- Closes the battery hatch in a hospital robot's round rear skirt, and carries everything that meets the charging dock. 60 a year.
- Heights are from the floor; angles are from straight astern, about the skirt's centre.
- Skirt: outer radius 225 mm. Hatch: 21.5° to each side, 74 to 213 mm high.
- M4 nuts in the skirt at ±23.5°, 95 and 195 mm high. Skirt screws with 7.6 mm heads at ±10°, 65 mm high.
- Charging contacts: a 64 x 32 mm pad centred at 94 mm, on a block behind the door that 2.9 mm screws from outside hold at ±10.5°.
- Sonar: two 16 mm transducers at 149 and 175 mm; 2.9 mm screws at 118.5 and 205.5 mm.
- Seen from behind, at 13° and 135 mm high: a 12 mm receiver on the left, a 19 mm charge socket on the right.
- The 45.5 kg robot backs onto the dock at 0.1 m/s. Trolleys bump it; it is wiped daily.

The door has to lie close on a round skirt and take knocks. I use 1.5 mm DC01 steel, laser cut flat with all its holes and then rolled to an inside radius of 225 mm, so it lies on the skirt without a frame. Docking brings only 0.5 x 45.5 x 0.1² = 0.23 J.

It reaches 26° to each side, which is 4.5° or about 18 mm past the hatch. That gives the M4 screws at 23.5° metal on both sides. The lower edge stands at 70 mm: it laps the hatch by 4 mm and clears the skirt's screw heads, whose tops are at 68.8 mm. The upper edge, at 219 mm, laps by 6 mm.

The contact window is 65 x 33 mm, so the pad passes with 0.5 mm all round. Screw holes are 4.5 and 3.4 mm, to take up small errors from rolling. Corners have a 4 mm radius. The piece is small enough to tumble, which takes the edge off every hole before black powder coating.

CAD program (CadQuery, mm):

```python
"""Battery door. Lies over the rear skirt's hatch, and carries all that meets the dock.

It stands as in the robot: the floor is z = 0, the rear is toward +y, and the rear skirt's centre is at x = 0, y = 20.
"""

from math import cos, radians, sin
import cadquery as cq

SIDES = (-1, 1)
CLEAR = {3: 3.4, 4: 4.5}
STRAIGHT = 20
BASE_R = 225
SKIRT_T = 1.5
SONAR_ANGLE, SONAR_Z = 180, 162  # angles count from straight ahead
SONAR_D = 16
SONAR_PITCH = 26
SONAR_SCREW = 87
CONTACT_Z = 94
CONTACT_PAD = (64, 32)
CONTACT_SCREW = 10.5
DOCK_ANGLE, DOCK_Z, DOCK_D = 167, 135, 12  # seen from behind, the dock's receiver on the left (+x), the charge socket on the right (-x)
BATTERY_DOOR = (26, 70, 219)
COVER_R = 4
BATTERY_DOOR_HOLES = [(s * 156.5, z) for s in SIDES for z in (95, 195)]
BUTTON_HOLE = 19.2


def on_rim(angle, r, z):
    """A workplane on the rear round: z outward, y up."""
    a = radians(angle)
    return cq.Workplane(cq.Plane((r * sin(a), STRAIGHT - r * cos(a), z), (cos(a), sin(a), 0), (sin(a), -cos(a), 0)))


SONAR_HOLES = [(SONAR_ANGLE, SONAR_Z + s * SONAR_SCREW / 2) for s in SIDES]
CONTACT_HOLES = [(s * (180 - CONTACT_SCREW), CONTACT_Z) for s in SIDES]

DOOR_HOLES = (  # as (angle, z, diameter)
    [(a, z, CLEAR[4]) for a, z in BATTERY_DOOR_HOLES] + [(a, z, CLEAR[3]) for a, z in SONAR_HOLES + CONTACT_HOLES]
    + [(SONAR_ANGLE, SONAR_Z + s * SONAR_PITCH / 2, SONAR_D + 0.6) for s in SIDES]
    + [(DOCK_ANGLE, DOCK_Z, DOCK_D + 0.4), (-DOCK_ANGLE, DOCK_Z, BUTTON_HOLE)])


def contact_window():
    return (
        on_rim(180, BASE_R, CONTACT_Z)
        .box(CONTACT_PAD[0] + 1, CONTACT_PAD[1] + 1, 12)
        .edges("|Y")
        .fillet(3.5)
    )


def rear_sector(half, low, high, inner, outer):
    """A piece of the rear round, half degrees to each side, with rounded corners."""
    x, y = sin(radians(half)), cos(radians(half))
    return (
        cq.Workplane("XY", origin=(0, STRAIGHT, low))
        .moveTo(-inner * x, inner * y)
        .lineTo(-outer * x, outer * y)
        .threePointArc((0, outer), (outer * x, outer * y))
        .lineTo(inner * x, inner * y)
        .threePointArc((0, inner), (-inner * x, inner * y))
        .close()
        .extrude(high - low)
        .edges("%LINE and (not |Z)")
        .fillet(COVER_R)
    )


part = rear_sector(*BATTERY_DOOR, BASE_R, BASE_R + SKIRT_T)
for angle, z, d in DOOR_HOLES:
    part = part.cut(on_rim(angle, BASE_R + SKIRT_T, z).circle(d / 2).extrude(12, both=True))
part = part.cut(contact_window())

result = part
```
